An electric gripper has to go on a robot's standard tool flange, but their bolt patterns differ. This part joins them.

Positions in mm on the common axis; the jaws travel along x.

- Robot side: flange ISO 9409-1-50-4-M6. Its rim is 63 across, its four M6 threads lie on a 50 circle at 45° to x, and a 6 mm pin on that circle, on the y axis, stands 4.5 proud.
- Gripper side: a round base 75 across, with a centring spigot 27.9 across and 2 long. Four M4 screws come through the gripper at x ± 27, y ± 17.5 and reach 6 beyond its face.
- The two faces should be as close as possible, since each millimetre adds to the wrist's load.
- Load: 20 N m in any direction when the wrist's brake catches.
- Indoors, wiped daily.
- 3,000 a year.

Height is what counts, and the robot's M6 screws set it. Their heads are 6 mm high, stand on 4.5 mm of metal and need to lie just below the gripper's face: 11 mm in all.

The gripper's M4 threads lie just outside them. They are blind, 7.2 mm deep, and each keeps 2 mm of metal to the nearest M6 counterbore of 10.5 mm. At 20 N m an M4 screw pulls up to 20,000 / 4 × √(1/17.5² + 1/27²) = 340 N.

On the robot side a lip 3 mm high, 63.04 mm inside, fits closely round the flange's rim and centres the part. The pin goes into a 6.05 mm hole and sets the angle. On the other side the 28 mm bore takes the gripper's spigot.

All but the holes is round, so it is turned from 6061-T6 at the gripper's own 75 mm, drilled, tapped and anodised black.

The model, in build123d:

```python
"""Coupling."""

import math
from dataclasses import dataclass
from build123d import *

WRIST_LENGTH = 85.35
PITCH = {2.5: 0.45, 3: 0.5, 4: 0.7, 5: 0.8, 6: 1, 8: 1.25}
CLEAR = {2.5: 2.9, 3: 3.4, 4: 4.5, 6: 6.6, 8: 9}
SUNK_HEAD = {2.5: 5.6, 3: 6.72}
GAP = 0.5
SOCKET_WALL = 3.5
SPIGOT_PLAY = 0.02
SINK = 0.05
O_RING = 1
WEB = 3.5
SEAL_WALL = 3
TRACK_WALL = 2.5
TUBE_FLARE = 3
ENCODER_RING = 3
ENCODER_LIP = 0.6
DRIVE_FLAT = 0.7
END_TURN = 4
WAVE_WASHER, BEARING_LIP = 2, 0.8  # working height before the front bearing; the end plate's lip behind the rear one
STAR = 1.5
CLUTCH_SPRING = 2.3
SHIM = 0.5
WASHER = 0.5
WASHER_FLAT = 0.8
LINING = 0.5
CIRCLIP = 1.2
STANDOFF = 6
PCB = 1.6
CAP_WALL = 2
CAP_RECESS = 5.5


@dataclass(frozen=True)
class Shaft:
    """A motor shaft's standard: what sits on it, and the brake and encoders round it. All."""
    name: str
    bearing: str
    journal: float
    bearing_d: float
    bearing_w: float
    ring_d: float  # the bearing's inner ring
    preload: float  # N, more than the wave generator's forward thrust; its rearward thrust goes straight into the end plate
    wave: tuple  # the wave washer's strip, thickness and width, and its free height
    seal_w: float
    tube_d: float
    magnet_d: float
    pin_r: float
    star_root: float  # radius of the clutch's faces
    star_arm: float  # at its root

    nose = property(lambda s: s.journal - 1)
    bore = property(lambda s: s.tube_d + 2)
    collar = property(lambda s: s.journal + 3)
    tube_seal_d = property(lambda s: s.tube_d + 4)
    clutch_flat = property(lambda s: s.collar / 2 - WASHER_FLAT)
    seat_r = property(lambda s: s.bearing_d / 2 + 0.008)  # H7: both outer rings slide in, and the wave washer holds the spindle to the end plate's lip
    flat = property(lambda s: s.nose / 2 - DRIVE_FLAT)
    seal_d = property(lambda s: s.journal + 6)
    star_r = property(lambda s: s.pin_r + 1)


@dataclass(frozen=True)
class Board:
    """A drive board's outline, posts and plugs (radius of each plug's mouth). All."""
    name: str
    r: float
    post_r: float
    notch_r: float  # where the cap's posts pass
    mouth_r: float
    contacts: int  # and leads, for each of the motor's phases

    lead_notch = property(lambda b: 4 + 3 * b.contacts)


LIGHT = Shaft("Light", "6803", 17, 26, 5, 19.9, 60, (0.4, 2.4, 2.9), 3, 10, 26, 19, 14, 5.5)
WRIST_BOARD = Board("Wrist", 28.5, 20, 27.1, 21, 1)


@dataclass(frozen=True)
class Joint:
    """One size of joint module."""
    name: str
    barrel: float  # radius
    out: float  # front face to the side port's axis
    side: float  # axis to the side port's face
    band: float
    rim_rise: float
    rim_slope: float
    cap_edge: float
    post: float
    seam_screw: tuple  # count, thread, length
    spigot_wall: float
    gear_size: int
    gear_r: float
    gear_screws: int
    cup_r: float
    seat: float
    rollers: float
    race_r: float
    hub_r: float
    flange_screw: tuple  # count, thread, length, radius
    stator_r: float
    bore_r: float
    rotor_r: float
    stack: float
    shoulder: float  # where the end plate sits
    clutch: tuple  # its spring's force in N, and the thickness of its strip
    shaft: Shaft
    board: Board
    torque: tuple  # lasting, peak
    speed: float
    dish: float = 0  # the output flange's web stands so far forward, for a longer cup
    lift: float = 0  # the drive board stands so much higher

    neck = property(lambda j: j.barrel - 1)
    socket_r = property(lambda j: j.neck - SOCKET_WALL)
    o_ring_bore = property(lambda j: 2 * (j.socket_r - O_RING))
    spigot_r = property(lambda j: j.socket_r - SPIGOT_PLAY)
    spigot_bore = property(lambda j: j.socket_r - j.spigot_wall)
    sink_d = property(lambda j: SUNK_HEAD[j.seam_screw[1]] + 2 * SINK)
    seam_depth = property(lambda j: j.band - j.sink_d / 2 - 0.42)
    seam_tap = property(lambda j: j.spigot_wall + 1.5)
    mouth_r = property(lambda j: j.barrel - 2.5)
    room_r = property(lambda j: j.barrel - 2.9)
    gear_bolt_r = property(lambda j: j.gear_r - (4 if j.gear_r > 30 else 3))
    gear_head = property(lambda j: j.seat - 14.5)
    track_r = property(lambda j: j.mouth_r - SEAL_WALL)
    dish_r = property(lambda j: j.spigot_bore - 4.5 if j.dish else j.track_r - TRACK_WALL)
    race_z = property(lambda j: WEB - j.dish)
    race_end = property(lambda j: j.race_z + j.rollers)
    tube_z = property(lambda j: TUBE_FLARE + 1 - j.dish)
    bearing_floor = property(lambda j: j.seat + j.shaft.seal_w + 0.5)
    front_bearing = property(lambda j: j.bearing_floor + WAVE_WASHER)
    hub_end = property(lambda j: j.front_bearing + j.shaft.bearing_w)
    rotor_z = property(lambda j: j.hub_end + 1)
    stator_z = property(lambda j: j.rotor_z - END_TURN)
    motor_end = property(lambda j: j.rotor_z + j.stack + END_TURN)
    star_z = property(lambda j: j.motor_end + 1)
    washer_z = property(lambda j: j.star_z - LINING - WASHER)
    shim_z = property(lambda j: j.washer_z - CLUTCH_SPRING - SHIM)
    clip_z = property(lambda j: j.star_z + STAR + LINING + WASHER)
    rear_bearing = property(lambda j: j.clip_z + CIRCLIP + 1.1)
    guard_z = property(lambda j: j.star_z - 0.4)
    plate_z = property(lambda j: j.star_z + STAR + 0.7)
    ledge = property(lambda j: j.shoulder + 3.5)
    deck = property(lambda j: j.rear_bearing + j.shaft.bearing_w + BEARING_LIP)
    shaft_end = property(lambda j: j.deck + 4.2)
    board_z = property(lambda j: j.deck + 2 * STANDOFF + PCB + j.lift)
    tube_end = property(lambda j: j.deck + STANDOFF + PCB + 1.8 + ENCODER_RING - ENCODER_LIP)
    window_z = property(lambda j: j.ledge + 4)
    top = property(lambda j: j.ledge + j.post + CAP_WALL + CAP_RECESS)
    post_r = property(lambda j: j.barrel - 5.4)
    lead_r = property(lambda j: j.stator_r - 1.4)
    lead_floor = property(lambda j: j.lead_r - 0.8)


SMALL = Joint("Small", 32.5, 42.5, WRIST_LENGTH - 42.5 - GAP, 6.5, 27, 15, 6, 20, (6, 2.5, 6), 4,
              14, 25, 6, 17.8, 25, 9, 14.5, 6.5, (6, 3, 16, 10), 25, 16.2, 12.5, 10, 56.5, (21, 0.19), LIGHT, WRIST_BOARD, (7.7, 12), 360)
ISO_BOLT_R = 25
ISO_PIN = 6
HAND_R, COUPLING_H, COUPLING_LIP, COUPLING_SEAT, COUPLING_BORE = 37.5, 11, 3, 4.5, 28
COUPLING_COUNTERBORE, GRIPPER_TAP = 10.5, 7.2
GRIPPER_BOLTS = [(x * 27, y * 17.5) for x in (1, -1) for y in (1, -1)]
BASE = (Align.CENTER, Align.CENTER, Align.MIN)


def polar(r, angle, *z):
    return (r * math.cos(math.radians(angle)), r * math.sin(math.radians(angle)), *z)


def circle_of(count, r, start=0.0):
    return [polar(r, start + 360 * k / count) for k in range(count)]


def section(points):
    """Half section for a revolve about z, from corners (radius, z) or (radius, z, fillet)."""
    with BuildSketch(Plane.XZ) as half:
        with BuildLine():
            Polyline(*[p[:2] for p in points], close=True)
        make_face()
        for r, z, radius in (p for p in points if len(p) == 3):
            fillet(half.vertices().sort_by_distance((r, z, 0))[0], radius)
    return half.sketch


def drill(spots, d, z0, z1):
    with Locations(*[(x, y, min(z0, z1)) for x, y in spots]):
        Cylinder(d / 2, abs(z1 - z0), align=BASE, mode=Mode.SUBTRACT)


def tap_drill_depth(d, depth):
    return depth + 2 * PITCH[d]


def tap_blind(spots, d, z0, z1):
    drill(spots, d, z0, z1)
    drill(spots, d - PITCH[d], z0, z0 + math.copysign(tap_drill_depth(d, abs(z1 - z0)), z1 - z0))


ISO_BOLTS = circle_of(4, ISO_BOLT_R, 45)
ISO_PIN_AT = (0, ISO_BOLT_R)
COUPLING_EDGE = [(HAND_R - 0.5, -COUPLING_LIP), (HAND_R, 0.5 - COUPLING_LIP), (HAND_R, COUPLING_H - 0.5), (HAND_R - 0.5, COUPLING_H)]
COUPLING_INSIDE = [(SMALL.neck + 0.52, -COUPLING_LIP), (SMALL.neck + 0.02, 0.5 - COUPLING_LIP), (SMALL.neck + 0.02, 0), (COUPLING_BORE / 2, 0), (COUPLING_BORE / 2, COUPLING_H)]

with BuildPart() as coupling:
    revolve(section(COUPLING_EDGE + COUPLING_INSIDE[::-1]), Axis.Z)
    drill(ISO_BOLTS, CLEAR[6], 0, COUPLING_H)
    drill(ISO_BOLTS, COUPLING_COUNTERBORE, COUPLING_SEAT, COUPLING_H)
    drill([ISO_PIN_AT], ISO_PIN + 0.05, 0, COUPLING_H)
    tap_blind(GRIPPER_BOLTS, 4, COUPLING_H, COUPLING_H - GRIPPER_TAP)

result = coupling.part
```
